If an electric cylinder runs past its inner end of stroke, this piece must stop the piston before metal meets metal. It sits round a turning 16 mm screw, in a recess 26 mm wide and 2 mm deep in the face of a steel ring; measured from that face, the piston's flat flange stands 18 mm up at the end of stroke and should travel 5 mm further before it touches. Screw heads 5 mm high hang from the flange, outside a 29.5 mm circle. The drive can push with 4.5 kN and arrive at 166 mm/s. The space is greasy, and the yearly need is 240.

First contact 5 mm past the stroke puts the buffer's top 13 mm above the ring. With 2 mm in the recess, it is 15 mm tall. The hanging screw heads reach the ring after another 8 mm, so that is all the squeeze available.

I choose polyurethane of 95 Shore A, which stands grease and is stiff enough for so small a ring. Turning it from rod needs no mould.

The bore is 18 mm, 1 mm clear of the screw all round. The outside is 25.8 mm, which drops into the recess and leaves 1.8 mm for the ring to bulge before it meets the screw heads. Its area is π/4 × (25.8² − 18²) = 268 mm², so 4.5 kN presses it with 17 MPa.

I estimate 4 mm of squeeze under the steady force and 7 mm when it is also hit at full speed. That leaves 1 mm, so it needs a test. Rubber keeps its volume, here 268 × 15 = 4020 mm³. At 7 mm the recess holds at most 2 × π/4 × (26² − 16²) = 660 mm³ of it, so the 6 mm above must take 3360 mm³, a section of 560 mm², and between the screw and the circle of the screw heads there are only π/4 × (29.5² − 16²) = 482 mm². The ring then presses against the turning screw and bulges out between the heads, and the test must also show that neither screw nor heads cut it. The buffer is glued into its recess.

The model, in CadQuery:

```python
"""Lower buffer. Its foot lies on z = 0, the floor of the recess, 2 mm below the ring's face."""

import cadquery as cq

LOWER_BUFFER = (18, 25.8, 15)

bore, outside, height = LOWER_BUFFER

result = cq.Workplane("XY").circle(outside / 2).circle(bore / 2).extrude(height)
```
